Design the friction lining for the disc of a motor's holding brake. With the power off, six springs press a flat steel plate against one side of the disc with 837 N and trap it against a second plate on the other side. Together the two sides must hold 16 N m. It is a holding brake and stops a turning shaft only in an emergency.

The disc is steel, 75 mm across and 2.66 mm thick, with twelve 3.2 mm holes on a 63.6 mm circle. Both plates cover practically the whole ring between 50 and 75 mm diameter.

The plates are set so that the brake opens by 0.2 mm when the lined disc measures 5.5 mm over both faces. Any error in that size goes straight into the gap. The space is dry but warm, and dust must stay low. 12,000 lined discs a year.

Bonded rings would bring two glue lines into a size that sets a 0.2 mm gap. I hot-press a phenolic friction compound over both sides of the disc at once and then face it to 5.5 mm. That leaves 1.42 mm on each side.

The compound also fills the twelve holes, so the two faces are keyed together through the steel. At 20 N m each face puts 10 / 0.0318 = 314 N on 96 mm² of plugs, about 3.3 MPa, even if the bond fails.

The lining runs from 60 to 75 mm. Its mean friction radius is 33.9 mm, so with a static friction of at least 0.35 it holds 2 × 0.35 × 837 × 0.0339 = 19.9 N m. Carrying it inward to 50 mm would lower that radius and lose about 7 % of the torque. The pressure is 837 N on 1,590 mm², 0.53 MPa. Friction must be checked on each batch.

The model, in CadQuery:

```python
"""Brake lining. Pressed over both sides of the disc and through its holes, then faced; z = 0 is the disc's front."""

import cadquery as cq

DISC_T, DISC_D, LINED_T, LINING_BORE = 2.66, 75, 5.5, 60  # 837 N of springs hold 19.9 N m at the lining's least friction of 0.35, and 16 down to 0.29
LINING_T = (LINED_T - DISC_T) / 2
DISC_HOLES, DISC_HOLE, DISC_HOLE_CIRCLE = 12, 3.2, 63.6

disc = (
    cq.Workplane("XY")
    .circle(DISC_D / 2)
    .polarArray(DISC_HOLE_CIRCLE / 2, 0, 360, DISC_HOLES)
    .circle(DISC_HOLE / 2)
    .extrude(DISC_T)
)

lining = (
    cq.Workplane("XY")
    .workplane(offset=-LINING_T)
    .circle(DISC_D / 2)
    .circle(LINING_BORE / 2)
    .extrude(LINED_T)
    .cut(disc)
)

result = lining
```
